This cover closes the front of a pipetting robot's head and must come off by hand, without tools; 500 are needed a year. Take x from the middle, y to the rear from the cones' centre and z from the bench. Side panels with outer faces at x = ±90 begin at y = 27.3, and their guiding laps, faces at x = ±86.4, reach forward to y = -28. A light strip lies above z = 552, and the head's underside is at z = 315. Four M3 cap heads, 5.5 across and 3 high, face forward with their tops at y = -39, x = ±79, z = 363 and 500. A reed switch at x = 72, z = 480 must sense the cover by a magnet at y = -39. A label 44 x 20 at z = 347, front at y = -52, must be readable. It is wiped clean indoors.

Steel screw heads are already there, so magnets hold the hood and the same heads locate it. Each 6 x 3 mm magnet sits in a 6.1 mm bore that runs 2 mm past it. The 5.5 mm head enters the bore, so the hood cannot slide down. A fifth boss carries the reed switch's magnet.

The shell is moulded in PC-ABS. The wall is 2.5 mm and the front corners have R24. The cavity leaves toward the front, so the sides lean in by 0.6° and the upper and lower rims taper likewise. Each boss is cored out behind its magnet to avoid a thick lump.

The inner faces lean in from x = ±87.5 at the rear and pass the laps with 1.1 mm to spare there and 0.5 mm at their front. The window is 38 x 15 mm outside and narrows inward by 11° a side, so it also leaves the mould toward the front.

CAD program (build123d, mm):

```python
"""Hood."""

import math
from build123d import *

HALF = 90  # half the width
THIN_WALL = 2.5
SEAM = 0.3
HOOD_Y, HOOD_R, HOOD_Z, HOOD_SEAM_Y = -57, 24, 313, 27
WINDOW_W, WINDOW_H, WINDOW_Z = 38, 15, 347
STRIP_Z = 552
MAGNET_D, MAGNET_L, MAGNET_Z, STRIKE_SINK = 6, 3, (363, 500), 2  # the hood hangs on four screw heads, which enter the magnets' bores
CHEEK_X, CHEEK_T = 75, 8
CHEEK_MID = CHEEK_X + CHEEK_T / 2
CHEEK_FRONT = -36
REED_T = 6
REED_Z = 480
BACK = (0, 1, 0)


def facing(way, points):
    return [(tuple(p), way) for p in points]


def mirrored(points):
    return [(s * p[0], *p[1:]) for p in points for s in (1, -1)]


STRIKE_Y = CHEEK_FRONT - 3  # the top of an M3 cap head
MAGNETS = mirrored([(CHEEK_MID, STRIKE_Y, z) for z in MAGNET_Z])
REED_MAGNET = (CHEEK_X - REED_T / 2, STRIKE_Y, REED_Z)


def seated(seats):
    return [Plane(point, z_dir=way).location for point, way in seats]


def turned(*points):
    """A solid of revolution about z, through points (radius, z)."""
    with BuildPart() as solid:
        with BuildSketch(Plane.XZ):
            Polygon(*points, align=None)
        revolve(axis=Axis.Z)
    return solid.part


def sink(seats, *points):
    with Locations(*seated(seats)):
        add(turned(*points), mode=Mode.SUBTRACT)


HOOD_LEAN = (HOOD_SEAM_Y - HOOD_Y) * math.tan(math.radians(0.6))


def hood_body(inset):
    """The hood's outer form, or with an inset the room inside it, drafted toward the front."""
    with BuildPart() as solid:
        with BuildSketch(Plane.XY.offset(HOOD_Z - 1 - inset)) as plan:
            Polygon((HALF - inset, HOOD_SEAM_Y), (inset - HALF, HOOD_SEAM_Y), (inset + HOOD_LEAN - HALF, HOOD_Y + inset), (HALF - inset - HOOD_LEAN, HOOD_Y + inset), align=None)
            fillet(plan.vertices().group_by(Axis.Y)[0], HOOD_R - inset)
        extrude(amount=STRIP_Z - HOOD_Z + 2 + 2 * inset)
    return solid.part


def hood_limits():
    """All that lies between the hood's drafted upper and lower edges."""
    top = STRIP_Z - SEAM
    with BuildPart() as solid:
        with BuildSketch(Plane.YZ):
            Polygon((HOOD_SEAM_Y + 1, HOOD_Z), (HOOD_SEAM_Y + 1, top), (HOOD_Y - 1, top - HOOD_LEAN), (HOOD_Y - 1, HOOD_Z + HOOD_LEAN), align=None)
        extrude(amount=HALF + 1, both=True)
    return solid.part


with BuildPart() as bosses:
    with Locations(*seated(facing(BACK, [*MAGNETS, REED_MAGNET]))):
        add(turned((0, STRIKE_SINK), (4.6, STRIKE_SINK), (4.9, -16), (0, -16)))
    add(hood_body(1), mode=Mode.INTERSECT)
with BuildPart() as hood:
    add(hood_body(0))
    add(hood_body(THIN_WALL), mode=Mode.SUBTRACT)
    add(hood_limits(), mode=Mode.INTERSECT)
    add(bosses.part)
    bore = MAGNET_D / 2 + 0.05
    for places, cored in ((MAGNETS, 9.6), ([REED_MAGNET], 13.6)):
        sink(facing(BACK, places), (0, STRIKE_SINK), (bore + 0.35, STRIKE_SINK), (bore, 0.5), (bore, -MAGNET_L), (2.2, -MAGNET_L), (2.1, -cored), (0, -cored))
    with BuildSketch(Plane.XZ.offset(-HOOD_Y - THIN_WALL)):
        with Locations((0, WINDOW_Z)):
            RectangleRounded(WINDOW_W - 1, WINDOW_H - 1, 2)
    extrude(amount=THIN_WALL, taper=-11, mode=Mode.SUBTRACT)

result = hood.part
```
